The rear bumper of our indoor carrier is a bought rubber safety edge, 21 high. Its two lips snap over a track 12 wide and 5 high, behind barbs that stand out 0.6. Your part is that track.

It lies on the outer face of a 3 mm steel strip that runs round the vehicle's rear end. From the vehicle's middle, this face is at 280.5 on each side and at 430.5 to the rear, with R118 corners, and it begins 225 behind the middle. It has M3 threads at 70 and 130 to each side across the rear, and at 285 on each flank, all 39 above the floor; the strip itself reaches from 29 to 48 above it. The screws are M3 x 5 with heads 5.7 across and 1.7 high. The strip is rolled and welded, so expect its holes to be a little out.

The edge's cable leaves inward at the middle through a 6 mm hole. Pushing against an obstacle gives up to 550 N. 300 a year.

A track with the same section all along its length is an extrusion, here in 6063-T6, bent round both corners and then drilled.

The section is an open channel with a 2 mm back and 1.5 mm walls, which carry the barbs on their outside. Inside it is 9 wide and 3 deep, so the 5.7 mm screw heads sit below the rim and don't touch the rubber. An M3 x 5 screw passes the 2 mm back and fills the 3 mm strip behind.

Bending to R118 stretches the outer edge of the 5 mm high section by about 3.2/120 = 3%, since most of the metal lies in the back, which 6063-T6 stands.

Six screw holes are 4 mm instead of 3.4, to take up the errors of two bent parts. A 6 mm hole in the middle lets the cable through. The push goes through the flat back straight into the steel strip.

The model, in CadQuery:

```python
"""Rear bumper rail."""

import cadquery as cq

LENGTH = 900
WIDTH = 600
LOOSE_M3 = 4  # where welded or bent pieces meet
SIDES = (1, -1)
BUMPER_Z = 39
BUMPER_DEPTH = 19.5
SKIRT_X, SKIRT_Y = WIDTH / 2 - BUMPER_DEPTH, LENGTH / 2 - BUMPER_DEPTH
REAR_R = 118
REAR_END = 225
RAIL_W, RAIL_H, RAIL_BACK, RAIL_WALL, RAIL_BARB = 12, 5, 2, 1.5, 0.6
BUMPER_SCREWS_X, BUMPER_SCREW_Y = (-130, -70, 70, 130), 285
REAR_LEAD_X = 0
LEAD_HOLE = 6


def holes(d, points, plane):
    return cq.Workplane(plane).pushPoints(points).circle(d / 2).extrude(LENGTH, both=True)


def bumper_holes(body, lead_x, screw_d):
    return (
        body
        .cut(holes(screw_d, [(x, BUMPER_Z) for x in BUMPER_SCREWS_X], "XZ"))
        .cut(holes(screw_d, [(BUMPER_SCREW_Y, BUMPER_Z)], "YZ"))
        .cut(holes(LEAD_HOLE, [(lead_x, BUMPER_Z)], "XZ"))
    )


RAIL_SECTION = [(n, s * z) for s in SIDES for n, z in
                [(0, RAIL_W / 2), (3, RAIL_W / 2), (3, RAIL_W / 2 + RAIL_BARB), (3.6, RAIL_W / 2 + RAIL_BARB), (RAIL_H, RAIL_W / 2),
                 (RAIL_H, RAIL_W / 2 - RAIL_WALL), (RAIL_BACK, RAIL_W / 2 - RAIL_WALL)][::s]]


def along_skirt(section, start, r):
    path = (
        cq.Workplane("XY", origin=(0, 0, BUMPER_Z))
        .moveTo(SKIRT_X, start)
        .lineTo(SKIRT_X, SKIRT_Y - r)
        .tangentArcPoint((SKIRT_X - r, SKIRT_Y), relative=False)
        .lineTo(-SKIRT_X + r, SKIRT_Y)
        .tangentArcPoint((-SKIRT_X, SKIRT_Y - r), relative=False)
        .lineTo(-SKIRT_X, start)
        .wire()
    )
    return (
        cq.Workplane("XZ", origin=(SKIRT_X, start, BUMPER_Z))
        .polyline(section)
        .close()
        .sweep(path)
    )


start = REAR_END
r = REAR_R
lead_x = REAR_LEAD_X

rail = along_skirt(RAIL_SECTION, start, r)
result = bumper_holes(rail, lead_x, LOOSE_M3)
```
